Behind this cover are the fuses and computer of a patrol robot. Station staff take it off by hand.
- It closes one side of a pedestal, between a deck and a top plate 234 mm apart.
- The frame behind it is 280 mm long. The end panels add 3 mm at the front and 2 mm at the back, and their edges should be covered.
- Four M4 thumb screws go into the frame's posts, on a 260 x 198 mm rectangle in the middle of the frame.
- It presses a sponge gasket, 5 mm wide, down to 1 mm, where spacers stop it. Two stiffening tubes are glued across its inside.
- The top plate reaches 3 mm beyond the posts' faces; the cover should not stand out past it.
- A painted strap, 3 mm high, lies across the deck behind the pedestal. Its near edge is 143 mm from the middle of the frame.
- IP54, indoors. 240 a year.

Gasket gap and cover share the 3 mm under the top plate's edge. That leaves 2 mm for the cover, which then lies flush. A 2 mm sheet alone would bow between screws 260 mm apart, but the glued tubes keep it flat on the gasket.

So the cover can stay a plain flat plate of 5052, cut by laser with no bends. It is 286 mm long, which hides the edges of both end panels. Its height is 231 mm, 1.5 mm less than the room at top and bottom, so it clears the top and the flat of the deck. The strap sets the corners: the plate ends right where the strap begins, and reaches 1.5 mm below its top, so only the rounded corner keeps the two apart. A radius of 2 mm would leave less than 0.2 mm, and the screw holes have 0.25 mm of play, so the paint would scrape. The corners are therefore rounded by 5 mm, which leaves 1.1 mm there, and over 0.8 mm when the play is used up. At these corners the ends of the panels' edges show, over 5 mm at the front and 2 mm at the back.

The four holes are 4.5 mm for M4 screws, enough play to start all of them by hand. The corners are rounded, because people carry this plate about; 2 mm would do for that, but the strap needs the 5 mm.

CAD program (CadQuery, mm):

```python
"""Side cover: x runs along the frame from its middle, y up from the deck, z outward from the gasket."""

import cadquery as cq

PLATE = 3
SHEET = 2
CLEAR = {3: 3.4, 4: 4.5, 5: 5.5, 6: 6.6, 8: 9}
PEDESTAL_L = 286
POST = 20
POST_H = 234
POSTS = (PEDESTAL_L - 2 * PLATE - POST,)
KNOB_INSET = 18


def grid(size, at=(0, 0)):
    """The four corners of a rectangle."""
    return [(at[0] + i * size[0] / 2, at[1] + j * size[1] / 2) for i in (-1, 1) for j in (-1, 1)]


KNOBS = grid((POSTS[0], POST_H - 2 * KNOB_INSET), (0, POST_H / 2))


def make_side_cover():
    knob_holes = cq.Workplane("XY").pushPoints(KNOBS).circle(CLEAR[4] / 2).extrude(SHEET)
    return (
        cq.Workplane("XY")
        .center(0, POST_H / 2)
        .rect(PEDESTAL_L, POST_H - 3)
        .extrude(SHEET)
        .edges("|Z")
        .fillet(5)  # the round corners clear the strap on the deck
        .cut(knob_holes)
    )


result = make_side_cover()
```
